Both ends of a motor's stator need a piece that carries the coils round the ends of the teeth. The same piece should serve front and rear: 10,000 a year.

Datum: the stack's end face and the shaft axis.
- Twelve teeth, 4.6 mm wide, with tips at 17.5 mm and roots at 27 mm from the axis. The slot floors form a shallow V out to 27.95 mm.
- Slot liners, 0.25 mm thick, stand 2 mm out of the stack beside each tooth. They must not creep out.
- Coils: six turns side by side, 1.1 mm over the enamel, then three on top, wound under tension.
- At the rear, a ring-shaped circuit board, 55.2 mm across and 1.6 mm thick, lies 10.5 mm above the stack and must go on in one position only.
- At the rear, the housing around is bored to 57 mm.

Expect 110 °C, and 60 V between wire and iron. The material must not feed a fire.

Twelve shaped supports in one piece, insulating and stiff at 110 °C, call for an injection moulding. Glass-filled, flame-retardant PA6 resists the pull of the winding.

A plinth 2.3 mm high carries each tooth on between the liners' ends. On it sits a half-round crown of 2.6 mm radius. It turns the wire without a sharp edge, and it overhangs the liners' ends and so holds them in. Each crown is cored from below with a 2 mm slot to avoid a thick lump. A cheek at the tip, 4.5 mm above the plinth, keeps the turns from sliding into the bore.

Outside, a rim 10.5 mm high holds the coils and carries the board. At 56.2 mm across it clears the rear housing's bore by 0.4 mm. Three cleats at 28°, 148° and 238° are unevenly spaced, so the board fits one way. Twelve tabs, 2.5 mm long, enter the slot floors and locate the piece. As the twelve slots are alike, the tabs also let it on turned by 30° or a multiple, and the board turns with it. The cleats alone therefore don't give the board its one position on the stator: before winding, a jig must set the rear piece by its cleats to the screw holes in the stack.

CAD program (CadQuery, mm):

```python
"""End insulator. A cored crown and a cheek for each coil, on a plinth that the liners overlap; the crowns hold the liners endwise. Tabs enter the slots' bottoms"""

import math
import cadquery as cq

SLOTS = 12
SLOT_ANGLE = 360 / SLOTS
TOOTH_W, TOOTH_TIP, TOOTH_NECK, TOOTH_ROOT = 4.6, 18.2, 19, 27  # width, and places along the tooth
LINER_T = 0.25
LINER_OVERHANG = 2
RIM_IN, RIM_OUT, RIM_H = 26.6, 28.1, 10.5  # the end insulator
PLINTH_H, PLINTH_IN, PLINTH_PLAY = LINER_OVERHANG + 0.3, 17.6, 0.1  # it carries the teeth on between the liners' ends
CHEEK_T, CHEEK_W, CHEEK_H = 1, 6.2, 4.5
TAB_W, TAB_L = 3, 2.5
CLEAT_R, CLEAT_W, CLEAT_ANGLES = 26.85, 2.5, (28, 148, 238)  # three cleats on the rim place the winding board
WIRE_D = 1
WIRE_PITCH = 1.1
INNER_LAYER = TOOTH_W / 2 + LINER_T + WIRE_PITCH / 2
BOARD_T = 1.6

half = math.radians(SLOT_ANGLE / 2)
crown_r, apex = INNER_LAYER - WIRE_D / 2, TOOTH_ROOT / math.cos(half) - 0.05
back = TOOTH_ROOT * math.cos(half) + TOOTH_W / 2 * math.sin(half) + 0.05
shoulder = apex - TAB_W / 2 * math.tan(half)
lean = (RIM_H - PLINTH_H) * math.tan(math.radians(1))

tooth = (
    cq.Workplane(origin=(PLINTH_IN, 0, 0))
    .box(RIM_OUT - 0.3 - PLINTH_IN, TOOTH_W - 2 * PLINTH_PLAY, PLINTH_H, centered=(False, True, False))
    .edges("|Z")
    .fillet(0.3)
)
crown = (
    cq.Workplane("YZ", origin=(TOOTH_TIP, 0, PLINTH_H))
    .moveTo(-crown_r, 0)
    .threePointArc((0, crown_r), (crown_r, 0))
    .close()
    .extrude(RIM_IN + 0.5 - TOOTH_TIP)
)
cheek = (
    cq.Workplane(origin=(TOOTH_TIP + (CHEEK_T - 0.2) / 2, 0, PLINTH_H))
    .placeSketch(cq.Sketch().rect(CHEEK_T + 0.2, CHEEK_W).vertices().fillet(0.3))
    .extrude(CHEEK_H, taper=1)
)
hollow = (
    cq.Workplane(origin=((TOOTH_NECK + RIM_IN) / 2, 0, 0))
    .slot2D(RIM_IN - TOOTH_NECK - 0.6, 2)
    .extrude(PLINTH_H + 1, taper=2)
)
tooth = tooth.union(crown).union(cheek).cut(hollow)

tab = (
    cq.Workplane()
    .polyline([(back, -TAB_W / 2), (shoulder, -TAB_W / 2), (apex, 0), (shoulder, TAB_W / 2), (back, TAB_W / 2)])
    .close()
    .extrude(-TAB_L)
)
cleat = (
    cq.Workplane(origin=(CLEAT_R, 0, RIM_H))
    .box(1.05, CLEAT_W, BOARD_T, centered=(False, True, False))
    .edges("|Z")
    .fillet(0.5)
)
rim = (
    cq.Workplane("XZ")
    .polyline([(RIM_IN, PLINTH_H), (RIM_OUT, PLINTH_H), (RIM_OUT - lean, RIM_H), (RIM_IN + lean, RIM_H)])
    .close()
    .revolve(360, (0, 0, 0), (0, 1, 0))
)

insulator = (
    cq.Workplane()
    .circle(RIM_OUT)
    .polygon(SLOTS, 2 * back / math.cos(half))
    .extrude(PLINTH_H)
    .union(rim)
)
for i in range(SLOTS):
    insulator = insulator.union(tooth.rotate((0, 0, 0), (0, 0, 1), i * SLOT_ANGLE))
for i in range(SLOTS):
    insulator = insulator.union(tab.rotate((0, 0, 0), (0, 0, 1), (i + 0.5) * SLOT_ANGLE))
for a in CLEAT_ANGLES:
    insulator = insulator.union(cleat.rotate((0, 0, 0), (0, 0, 1), a))

result = insulator
```
